A servo works the carburettor of a drone's engine. It needs a seat on the firewall.

Datum: firewall face, y aft from it, x to port from the centre line, z from the servo's axis.

- M3 threads in the firewall at x −12, z ±15.
- The servo's output axis lies at y 41 and points to +x. Its case is 36 × 15 and runs from y 13 to 49.
- The servo's ears rest on a face at x 10.5, with screw holes at y 10 and 52.
- The rod pulls and pushes along y at x 28, z −20, with up to 25 N. The controls keep the servo from stalling.
- The servo and the bracket come off from the engine's side.
- Warm, oily, vibrating surroundings. 40 a year.

The job is an L: a foot on the firewall, and an arm standing out from it with a window for the servo. At 40 a year, sintered PA12 makes it whole, with no bends or joints.

The arm is 8 mm thick and 24 mm high. Its window is 36.6 × 15.6 mm, which leaves 0.3 mm round the case and 4.2 mm of material above and below. The two 1.8 mm ear holes run right through the arm, so the servo's tapping screws have full grip.

The foot is 4 mm thick and 40 mm high, with two 3.4 mm holes for M3 screws. The rod is 40 mm to the side of these screws, so 25 N makes 1 N m there. Across the foot, less its holes, that is 11 MPa, a modest load for sintered nylon. Both screw heads face the engine.

The model, in build123d:

```python
"""Throttle bracket. Origin at the drone's nose, on the propeller's axis: the firewall's face is at y 1215, the servo's axis at z -82."""

from build123d import *

ADD = Mode.ADD
CUT = Mode.SUBTRACT
X, Y, Z = Vector(1, 0, 0), Vector(0, 1, 0), Vector(0, 0, 1)
FIREWALL_Y = 1215
SERVO, SERVO_AXIS, SERVO_EARS_Z, SERVO_HOLES = (36, 15, 30), 8, -9.5, (-31, 11)
THROTTLE_X = 20
THROTTLE_Z = -82
THROTTLE_SERVO_Y = 1256
THROTTLE_SCREWS = ((-12, -97), (-12, -67))


def at(point, way=Z, x=None):
    """A place whose z points along way."""
    return Location(Plane(point, z_dir=way) if x is None else Plane(point, x_dir=x, z_dir=way))


def block(x0, x1, y0, y1, z0, z1, mode=ADD, place=Pos()):
    """A box between limits."""
    (x0, x1), (y0, y1), (z0, z1) = sorted((x0, x1)), sorted((y0, y1)), sorted((z0, z1))
    add(Solid.make_box(x1 - x0, y1 - y0, z1 - z0, Plane(place * Pos(x0, y0, z0))), mode=mode)


def boss(places, d, z0, z1, mode=ADD):
    """A cylinder from z0 to z1 at each place."""
    places = [places] if isinstance(places, Location) else places
    add([Solid.make_cylinder(d / 2, abs(z1 - z0), Plane(p * Pos(0, 0, min(z0, z1)))) for p in places], mode=mode)


def bore(places, d, z0, z1):
    boss(places, d, z0, z1, CUT)


def lengthwise(x, z):
    return at((x, 0, z), Y)


THROTTLE_SERVO = at((THROTTLE_X, THROTTLE_SERVO_Y, THROTTLE_Z), X, Y)

ears = THROTTLE_X + SERVO_EARS_Z
with BuildPart() as bracket:
    block(-18, ears, FIREWALL_Y, FIREWALL_Y + 4, THROTTLE_Z - 20, THROTTLE_Z + 20)
    block(ears - 8, ears, FIREWALL_Y, THROTTLE_SERVO_Y + 17, THROTTLE_Z - 12, THROTTLE_Z + 12)
    block(SERVO_AXIS - SERVO[0] - 0.3, SERVO_AXIS + 0.3, -SERVO[1] / 2 - 0.3, SERVO[1] / 2 + 0.3, -50, 0, CUT, THROTTLE_SERVO)
    bore([THROTTLE_SERVO * Pos(x, 0, SERVO_EARS_Z) for x in SERVO_HOLES], 1.8, -9, 1)
    bore([lengthwise(x, z) for x, z in THROTTLE_SCREWS], 3.4, FIREWALL_Y - 1, FIREWALL_Y + 5)

result = bracket.part
```
